Please design a cross support for a 3 mm aluminium deck, to go between two rows of parcel bins.

The deck's underside is the datum. The beam spans between two side members whose inner faces are 508 mm apart; they are aluminium 6061, reach from the datum to 20 mm below it, and will be welded to. Near mid-span, the covers of two lid drives hang down on either side and leave a gap of only 9 mm, for more than 100 mm below the deck.

A person leaning on a closed lid can put 200 N on the middle of the beam. The deck should not sag by more than about 1.5 mm there, since lid tracks are screwed to it. Rain drips past. Each robot has two such places, so 200 a year.

The 9 mm gap leaves no room for a square tube of useful stiffness, so the beam must be thin and get its stiffness from height. A 30 x 4 mm flat bar on edge leaves 2.5 mm on each side.

200 N in the middle of 508 mm gives 25.4 N m. With a section modulus of 4 x 30²/6 = 600 mm³ the stress is 42 MPa. The sag is about 0.9 mm, inside the 1.5 mm allowed. A bar 20 mm high, to match the side members, would sag 3 mm.

It is 6061-T6, which welds to the side members. The bar is sawn to 508 mm and has no holes or bends. The lower 10 mm of each end stands below the side members and is simply left free.

The model, in CadQuery:

```python
"""Strip beam: x along the span, z up, the origin in the bar's middle; the deck's underside lies at z = 15."""

import cadquery as cq

TUBE = 20
BEAM = (4, 30)
RAIL_X = 264
SPAN = 2 * RAIL_X - TUBE

result = cq.Workplane("XY").box(SPAN, *BEAM)
```
